The lid closes the front housing of a crawler's platform and is the socket into which the camera unit plugs. The housing's face is 76 mm wide and reaches 63 mm below and 55.5 mm above the socket's axis, with eight M2.5 threads round its edge. A flat rubber gasket, squeezed to 0.5 mm, lies between it and the lid. The camera unit seats 12 mm ahead of the lid's rear face. Behind that seat its spigot is 32 mm thick for 7.3 mm, then 30 mm down to 15.3 mm, with O-rings at 9.8 and 13 mm. A 15 mm post reaches 17.7 mm, to meet a seven-way insert 12 mm wide, with a 9.5 mm rear. Round the post the spigot is hollow, 24 mm wide, up to 2 mm from the seat. Three cone-shaped seats for M4 screws lie round the spigot 4 mm behind the unit's seat, one at the top and the others 120° to either side. A hole for a 3 mm pin lies in the unit's rear face, 19.5 mm from the axis and, seen from the front, 30° to the right of straight down. The unit must sit upright and come off with a hand tool. It loads the socket with about 2.5 N m, three times that in a snatch. Outside is 1 bar of water; 150 a year.

Plate and socket are one piece of aluminium 6061, milled and bored, so there is no joint between them to leak. The plate is 3 mm thick. A 46 mm collar in front and a 36 mm boss behind stiffen it round the socket, where the overhang pulls.

The mouth is 32 mm wide for 7.5 mm, and the bore behind it 30 mm. Three M4 lock screws enter the collar 4 mm behind its face, in the wide part. The O-rings therefore pass their holes untouched, and a cone leads them into the bore. A 3 mm pin hole in the collar's face sets the camera upright.

The bore is 18 mm deep, so the post stops 0.3 mm short and the unit seats on the collar alone. A ring-shaped hollow 4.5 mm deep round the insert, with the one in the spigot, gives room to the air that plugging in traps. It presses 3.7 cm³ more into a room of 7.3 cm³, so 0.5 bar pushes back with 36 N, which a hand overcomes. The insert rests against a shoulder.

The part in OpenSCAD (millimetres):

```openscad
// Socket lid.

$fn = 96;
eps = 0.01;

PRESS = 0.02;
LEAD_IN = 0.4;
GASKET_GAP = 0.5;
DOWEL_D = 3;
DOWEL_SEAT = 5;
SCREW_M = 2.5;
CLEARANCE = 2.9;
SUNK_HEAD = 2.24;  // ISO 10642, times the thread
SIDE_FRONT = 158;
NOSE_L = 25.5;
NOSE_R = 38;
NOSE_LOW = -25;
NOSE_TOP = [[NOSE_R, 18, 60], [31, 48, 10.5], [10, 55.5, 20]];  // x, y, corner radius
NOSE_LID_X = SIDE_FRONT + NOSE_L + GASKET_GAP;
NOSE_LID_T = 3;
NOSE_LID_SCREWS = [
    for (p = [polar(34.5, -60, [0, NOSE_LOW]), [34.5, NOSE_LOW], [34.5, 10], [22, 47.5]], s = [-1, 1])
        [s * p.x, p.y]
];
LAMP_X = 196;
COLLAR_D = 46;
SOCKET_D = 30;
SOCKET_L = 18;
LOCK_X = -4;
LOCK_ANGLES = [90, 210, 330];
POST_D = 15;
SOCKET_HOLLOW = [29, 4.5];  // diameter, depth
MOUTH_D = 32;  // wider than the O-rings, which pass the lock screws' holes untouched
MOUTH_L = 7.5;
CAMERA_KEY = polar(19.5, 300);
// seven-way contact inserts, each against a shoulder
INSERT_D = 12;
INSERT_L = 8;
INSERT_SEAT = 5;
INSERT_BORE = 10;

mouth = LAMP_X - NOSE_LID_X;

function polar(radius, angle, centre = [0, 0]) =
    centre + radius * [cos(angle), sin(angle)];

function unit(v) = v / norm(v);

// The points of a convex corner at p, going counterclockwise from a to b.
function rounded(a, p, b, r, steps = 24) =
    let (
        u = unit(a - p),
        v = unit(b - p),
        half = acos(u * v) / 2,
        centre = p + unit(u + v) * r / sin(half),
        start = p + u * r / tan(half) - centre,
        from = atan2(start.y, start.x)
    )
    [for (i = [0:steps]) polar(r, from + (180 - 2 * half) * i / steps, centre)];

function both_sides(half) =
    concat(half, [for (i = [len(half) - 1:-1:0]) [-half[i].x, half[i].y, half[i].z]]);

function xy(row) = [row.x, row.y];

module outline(rows) {
    n = len(rows);
    polygon([
        for (i = [0:n - 1])
            each rows[i].z > 0
                ? rounded(xy(rows[(i + n - 1) % n]), xy(rows[i]), xy(rows[(i + 1) % n]), rows[i].z)
                : [xy(rows[i])]
    ]);
}

module nose_outline() {
    outline(both_sides(concat([[NOSE_R, NOSE_LOW, 0]], NOSE_TOP)));
    translate([0, NOSE_LOW]) circle(NOSE_R, $fn = 192);
}

// The cutters go down from z = 0.
module drilled(d, depth) {
    translate([0, 0, -depth]) cylinder(d = d, h = depth + eps);
}

module coned(d, mouth) {
    depth = (mouth - d) / 2;
    translate([0, 0, -depth]) cylinder(d1 = d, d2 = mouth + 2 * eps, h = depth + eps);
}

module seat(d, depth) {
    drilled(d, depth);
    coned(d, d + 2 * LEAD_IN);
}

// A ring-shaped groove in a face.
module trench(inner, outer, depth) {
    translate([0, 0, -depth]) linear_extrude(depth + eps) difference() {
        circle(d = outer);
        circle(d = inner);
    }
}

module countersunk(m, depth) {
    drilled(CLEARANCE, depth + eps);
    coned(CLEARANCE, SUNK_HEAD * m);
}

module body() {
    socket_low = SOCKET_L + INSERT_SEAT + 1.2 - mouth;
    linear_extrude(NOSE_LID_T) nose_outline();
    cylinder(d = COLLAR_D, h = mouth);
    translate([0, 0, -socket_low]) cylinder(d = SOCKET_D + 6, h = socket_low + NOSE_LID_T / 2);
}

difference() {
    body();

    translate([0, 0, mouth]) {
        seat(MOUTH_D, MOUTH_L);
        drilled(SOCKET_D, SOCKET_L);
        translate([0, 0, -MOUTH_L]) coned(SOCKET_D, MOUTH_D - 0.6);
        translate([0, 0, -SOCKET_L]) trench(POST_D, SOCKET_HOLLOW[0], SOCKET_HOLLOW[1]);
        drilled(INSERT_D, SOCKET_L + INSERT_SEAT);
        drilled(INSERT_BORE, SOCKET_L + INSERT_L);
        translate(CAMERA_KEY) seat(DOWEL_D - PRESS, DOWEL_SEAT + 1);
        for (angle = LOCK_ANGLES)
            rotate([0, 0, angle]) translate([COLLAR_D / 2, 0, LOCK_X]) rotate([0, 90, 0]) drilled(4, 10);
    }

    for (p = NOSE_LID_SCREWS)
        translate([p.x, p.y, NOSE_LID_T]) countersunk(SCREW_M, NOSE_LID_T);
}
```
